On an outdoor robot, one central screw holds each wheel hub on its axle. This part spreads the screw's force onto the hub.

- Screw: M8 socket cap, head 13 mm across, pulling with about 12.5 kN.
- Hub's outer face: flat from 21 to 37.8 mm across, around a 20 mm bore. A 6 mm wide keyway cuts it out to 12.8 mm from the centre.
- The axle ends 1 mm below that face and must not be touched.
- It sits in mud and water, and comes off whenever the hub does.
- Eight are needed a year.

A standard M8 washer would drop into the 20 mm bore. This one is 30 mm across, so it bears on the hub in a ring from 21 to about 29 mm and bridges the keyway. The pressure there is 12,500 N / 318 mm² = 39 MPa, which an aluminium hub can take.

Between the screw head and that ring the washer bends like a small plate. Half the force over about 4.6 mm gives 29 N m across the diameter; the section of 21 x 6 mm then sees about 230 MPa. That is close to the yield of soft 303, and 5 mm would take it to about 330 MPa and dish it. So it is 6 mm thick.

It is turned from stainless bar, with a 9 mm bore and 0.3 mm chamfers on all edges, and needs no coating that the screw head could scrape off.

CAD program (CadQuery, mm):

```python
"""End washer."""

import cadquery as cq

END_WASHER_D = 30
END_WASHER_T = 6
CLEAR = {3: 3.4, 4: 4.5, 5: 5.5, 6: 6.6, 8: 9}

END_WASHER = (CLEAR[8], END_WASHER_D, END_WASHER_T)


def plain_bush(inner, outer, length, edge=0.3):
    return (
        cq.Workplane("XY")
        .circle(outer / 2)
        .circle(inner / 2)
        .extrude(length)
        .faces("<Z or >Z")
        .edges()
        .chamfer(edge)
    )


result = plain_bush(*END_WASHER)
```
